Regulators and water valves need a home on the front of a moving beam. Take the middle of the beam's front face as datum, x sideways and z up.

- The beam is 200 mm high, and takes M8 screws at x ±330, z -25 and +75.
- Regulators: x -410, -255 and 255, z -62. Water valves: same x, z -218. Ball valve: (50, -235). Light sensor, on the rear: (160, -265). Each has two M4 screws, 64 mm apart and 22 mm below its centre.
- Terminal box: (-105, -220), two M4 screws 176 mm apart at its centre height.
- A valve block already sits on the beam, out to x ±136 and down to z -92. Its hoses leave downwards.

Fittings weigh about 3 kg together. Stay within x ±480: at the sheet's depth, the carriers that slide along the beam come in to x ±483, between z -250 and -160. Water drips here. One per machine, three a year.

Everything mounts flat, so this is one flat sheet hung from the beam. I use 5 mm of 5052-H32. It stands up to water, and 5 mm gives an M4 screw seven turns of thread, so no nuts are needed behind it.

The fittings set the outline. The sheet is 960 mm wide and 390 mm high, from z -300 to +90, which leaves 13 mm below the lowest sensor screw. Its ends clear the carriers by only 3 mm, so it is centred on the beam within 1 mm before its screws are tightened. A notch 280 mm wide runs from the top edge down to z -120. It clears the valve block by 4 mm a side and leaves 28 mm under it for the hoses to turn.

Four 9 mm holes take the beam's screws. The light fittings hang up to 200 mm below the beam, which the plain sheet carries without ribs. Laser cutting gives the outline, a jig places the holes and eighteen M4 threads, and anodising follows.

CAD program (OpenSCAD, mm):

```openscad
// Valve panel, seen from the front, with y up. Its origin is the sheet's middle, 105 below the middle of the beam.
//
// The heights in the constants count from the hall floor, with the beam's middle at 1930.

$fn = 96;
eps = 0.01;

CLEAR_8 = 9;
THREAD = 4;
CROSSBEAM_Z = 1930;
PANEL = [960, 390, 5];
PANEL_Z = 1825;
PANEL_NOTCH = [280, 210];
PANEL_RADIUS = 5;
PANEL_SCREWS = [for (x = [-330, 330], z = [CROSSBEAM_Z - 25, CROSSBEAM_Z + 75]) [x, z]];
REGULATOR_X = [-410, -255, 255];
REGULATOR_Z = 1868;
WATER_VALVE_Z = 1712;
FITTING_SCREWS = [[-32, -22], [32, -22]];
TERMINAL_AT = [-105, 1710];
TERMINAL_SCREWS = [[-88, 0], [88, 0]];
COCK_AT = [50, 1695];
MARK_AT = [160, 1665];

function mirrored(half) =
    concat(half, [for (i = [len(half) - 1 : -1 : 0]) [-half[i].x, half[i].y]]);

function shifted(points, by) = [for (p = points) p + by];

// Rounds the inner corners, then the outer ones.
module outline(corners, radius) {
    offset(r = radius) offset(delta = -radius)
        offset(r = -radius) offset(delta = radius)
            polygon(corners);
}

module holes(d, points, t) {
    for (p = points)
        translate([p.x, p.y, -t / 2 - eps])
            cylinder(d = d, h = t + 2 * eps);
}

// A flat piece about z = 0; its children are cut from it.
module plate(corners, t, radius) {
    difference() {
        translate([0, 0, -t / 2])
            linear_extrude(height = t)
                outline(corners, radius);
        children();
    }
}

w = PANEL[0];
h = PANEL[1];
t = PANEL[2];
notch_w = PANEL_NOTCH[0];
notch_h = PANEL_NOTCH[1];

seats = concat(
    [for (x = REGULATOR_X, z = [REGULATOR_Z, WATER_VALVE_Z]) [x, z]],
    [COCK_AT, MARK_AT]
);
threads = concat(
    [for (seat = seats, screw = FITTING_SCREWS) seat + screw],
    shifted(TERMINAL_SCREWS, TERMINAL_AT)
);
corners = mirrored([
    [w / 2, -h / 2],
    [w / 2, h / 2],
    [notch_w / 2, h / 2],
    [notch_w / 2, h / 2 - notch_h]
]);

plate(corners, t, PANEL_RADIUS) {
    holes(CLEAR_8, shifted(PANEL_SCREWS, [0, -PANEL_Z]), t);
    holes(THREAD, shifted(threads, [0, -PANEL_Z]), t);
}
```
